A sponge roller mops the floor and a wringer squeezes dirty water out of it. This part catches that water under the wringer until a pump draws it off. Datum: the sponge's axis, 37.5 mm above the floor; u to the rear, w up, y to the right.

- Sponge: radius 37.5, 336 long. Water clinging to its front should be skimmed off.
- Wringer: 20 mm in diameter, at u -42, w 6.
- A suction strainer, 14 mm in diameter, lies inside at u -70, w -16.
- The part hangs from a removable door, whose inner face is at y 176, and comes out with it for rinsing. It passes an opening in the side plate, bounded in front at u -85 and above at w -5.
- The opposite side plate is at y -172; a separate 1.5 mm end plate closes the part there.
- Inflow is 50 ml a minute. Hold at least three minutes' worth.
- 300 a year; dirty water and detergent.

A plain channel answers this: 1.5 mm stainless 304, laser-cut and folded twice, then welded to its door and end plate. It runs from the door at y 176 to y -169. With the end plate it stops 1.5 mm short of the far side plate.

The rear wall does the skimming. Its top edge is at w -6. Its outer face stands at u -37.5 and ends under the edge break at w -6.3, so it comes within √(37.5² + 6.3²) = 38.0 mm of the axis, half a millimetre off the sponge. The front wall at u -84 passes the side plate's opening with 1 mm to spare, as do the top edges.

The floor's underside is at w -25. That leaves 12.5 mm above the ground, and the strainer lies half a millimetre over the metal. Inside, 43.5 × 17.5 × 345 mm holds about 260 ml to the brim, or five minutes of inflow.

Left sharp from the laser, the top edges of both walls, 345 mm long, could cut the hand that pulls the tray out and rinses it. So both corners of each edge are broken by 0.3 mm.

The part in CadQuery (millimetres):

```python
"""Drain tray. Welded to the mop's door, it pulls out with it for rinsing. Its rear wall skims the water off, half a millimetre from the sponge.."""

import cadquery as cq

ROLLER_R = 37.5
HEAD_Y = 172
PLATE_T = 4
HOOD_T = 1.5
TRAY_U, TRAY_W, TRAY_END = (-84, -ROLLER_R), (-25, -6), -169
EDGE_BREAK = 0.3  # on the top edges, which a hand meets
PLATE_Y = HEAD_Y + PLATE_T

(front, lip), (low, top) = TRAY_U, TRAY_W

tray = (
    cq.Workplane("XZ", origin=(0, PLATE_Y, 0))
    .polyline([
        (front, top), (front, low), (lip, low), (lip, top),
        (lip - HOOD_T, top), (lip - HOOD_T, low + HOOD_T),
        (front + HOOD_T, low + HOOD_T), (front + HOOD_T, top),
    ])
    .close()
    .extrude(PLATE_Y - TRAY_END)
)
tray = tray.faces("<Z[1]").edges("|Y").fillet(HOOD_T)  # inside of the bends
tray = tray.faces("<Z").edges("|Y").fillet(2 * HOOD_T)  # outside of the bends
tray = tray.faces(">Z").edges("|Y").chamfer(EDGE_BREAK)  # both corners of both top edges

result = tray
```
